An analyser has two lift-out racks on vertical spindles. The same part must join either rack to its spindle; 800 a year.

Datum: spindle axis, z 0 at the rack's underside.
- Spindle: 12 mm, ends at z -16.5, flat 5 from the axis on the +x side, M5 thread in its end. A pulley's end face lies at z -39.
- Rack: bore tapers from 30.2 at z 0 to 22.2 at z 15. A 4 mm pin drives it, standing 22 above z 0, at (-24, 0) for one rack and (20, 0) for the other.
- A rack set down at the wrong angle rests on the pin. It must stay centred while the user turns it until it drops.
- A fixed drain collar, 22 bore and 36 outside, fills z -13 to -7. Condensate must not run into it.
- The rack carries 0.6 kg; peak torque 1.9 N m.

A rack lifted out daily needs to centre itself, so the hub has a cone, 30 mm across at the seat and 22 at z 15, with 0.1 mm clearance all round. Above it a straight nose continues to z 38. A rack resting on the pin has its narrow bore end at z 37, still round the nose, so it stays centred until it drops.

The 56 mm flange carries the rack and overhangs the collar by 10 mm all round, 1 mm above it, so water off its rim drips outside. The 20 mm stem passes through the collar with 1 mm clearance.

Both pin holes are reamed in every hub and only one is used, which keeps it to a single part. But an empty hole would be open through the flange, and the one at (20, 0) reaches in to 18 mm from the axis, right at the collar's edge, where a hanging drop can bridge the 1 mm gap and carry condensate into the collar. So every hub has a ground 4 mm stainless plug, 6 mm long, pressed into its empty hole, flush with both faces, before the hub is fitted. Peak torque puts 95 N on the nearer pin. An M5 screw, reached down the nose, clamps the hub onto the pulley, and an M3 set screw bears on the spindle's flat. All main diameters are round, so it is turned from aluminium bar.

CAD program (FreeCAD, mm):

```python
"""Carousel hub. z = 0 is the face that the carousel stands on."""

import FreeCAD as App
import Part
from FreeCAD import Vector

CAROUSEL_Z = 133
BRIDGE_Z = 70
CENTRE = [(0, 0)]


def tight(d, by=0.02):
    """The bore of a press fit."""
    return round(d - by, 2)


def holes(d, spots, span):
    return [Part.makeCylinder(d / 2, span[1] - span[0], Vector(x, y, span[0])) for x, y in spots]


CONE, HUB_BORE, HUB_NOSE = ((15, 0), (11, 15)), 23, 42
REAGENT_PIN = (-24, 0)
SAMPLE_PIN = (20, 0)

stem = BRIDGE_Z + 24 - CAROUSEL_Z
seat = stem + HUB_BORE

(foot, low), (top, high) = CONE
hub = Part.makeCylinder(10, -6 - stem, Vector(0, 0, stem)).multiFuse([
    Part.makeCylinder(28, 6, Vector(0, 0, -6)),
    Part.makeCone(foot, top, high - low, Vector(0, 0, low)),
    Part.makeCylinder(top, HUB_NOSE - 4 - high, Vector(0, 0, high)),
    Part.makeCone(top, 8, 4, Vector(0, 0, HUB_NOSE - 4)),
]).removeSplitter()

cuts = holes(12.05, CENTRE, (stem, seat))
cuts += holes(5.5, CENTRE, (seat, 0))
cuts += holes(10.5, CENTRE, (seat + 4, HUB_NOSE))
cuts += holes(tight(4), [REAGENT_PIN, SAMPLE_PIN], (-6, 0))  # one takes the drive pin, the other a plug of 4 x 6 against condensate
cuts.append(Part.makeCylinder(1.5, 10, Vector(0, 0, stem + 8), Vector(1, 0, 0)))
for tool in cuts:
    hub = hub.cut(tool)

result = hub.removeSplitter()
Part.show(result)
```
